The pivot bolt of an air scissors is held by one side plate only, through this collar. Taking the plate's inner face as zero, the plate is 2.5 mm thick with a 16 mm hole. The bolt's 13.2 mm head seats on the zero plane from outside, and its neck, 9.02 mm and 3.3 mm long, points inward. A thrust washer of 16 × 1 mm must rest squarely at 3.5 mm, and the first blade turns from 4.5 mm on. Two frame posts leave 9.9 mm clear beside the axis. Springs pull on the bolt with 90 N, and a blade jammed at its tip adds 500 N across it. The hall is dry, and 2,000 collars are made yearly.

A 2.5 mm plate alone is too thin to hold a bolt square, so the collar gives the neck a web 3.5 mm thick. The head seats on one side of the web and the thrust washer on the other, which puts the spring load straight through it.

All of it is concentric, so it is turned from 6061-T6 bar and anodised. The 16.03 mm spigot presses into the plate and is as long as the plate is thick. Its 13.5 mm bore clears the bolt's head. The 9 mm web hole is an interference fit on the neck, with a chamfer where the bolt enters.

The flange is 19 mm across, which passes the posts and steadies the collar on the plate. At 4 mm thick it stops 0.5 mm short of the blade. A recess in its end, 16.5 mm across and 0.5 mm deep, takes the washer with 0.25 mm to spare all round. The bolt's 7.97 mm journal, in the washer's 8.2 mm bore, keeps it central.

The part in build123d (millimetres):

```python
"""Rear collar. The bolt's head seats on one side of its web and the thrust washer on the other.

The plate's inner face is z = 0 and z points outward, so the washer's seat, 3.5 mm inward, is at z = -3.5.
"""

from build123d import *

PRESS = 0.03
LEAD = 0.3  # lead-in chamfers and broken edges
BASE_D = 15
PLATE_T = 2.5
BLADE_T = 3
COLLAR_D, COLLAR_SPIGOT, COLLAR_BORE, COLLAR_GAP = 19, 16, 13.5, 0.5  # gap beside the blades
WASHER_SEAT_D = 16.5
PIVOT_NECK_D = 9
WASHER_T = 1
COLLAR_FLANGE = BASE_D / 2 - BLADE_T - COLLAR_GAP
WASHER_SEAT = BLADE_T + WASHER_T - BASE_D / 2  # from the plate's inner face
UP, DOWN = (Align.CENTER, Align.CENTER, Align.MIN), (Align.CENTER, Align.CENTER, Align.MAX)


def rim(shape, d, z):
    """The round edge of that diameter at that height."""
    return [e for e in shape.edges().filter_by(GeomType.CIRCLE) if abs(2 * e.radius - d) < 1e-3 and abs(e.center().Z - z) < 1e-3]


bore = PIVOT_NECK_D
seat = WASHER_SEAT

with BuildPart() as ring:
    Cylinder(COLLAR_D / 2, COLLAR_FLANGE, align=DOWN)
    Cylinder((COLLAR_SPIGOT + PRESS) / 2, PLATE_T, align=UP)
    chamfer(ring.edges().group_by(Axis.Z)[-1] + ring.edges().group_by(Axis.Z)[0], LEAD)
    Hole(bore / 2)
    Cylinder(COLLAR_BORE / 2, PLATE_T, align=UP, mode=Mode.SUBTRACT)
    with Locations((0, 0, seat)):
        Cylinder(WASHER_SEAT_D / 2, COLLAR_FLANGE, align=DOWN, mode=Mode.SUBTRACT)
    chamfer(rim(ring, bore, 0 if bore < COLLAR_BORE else seat), LEAD)  # on the side from which the bolt comes in

result = ring.part
```
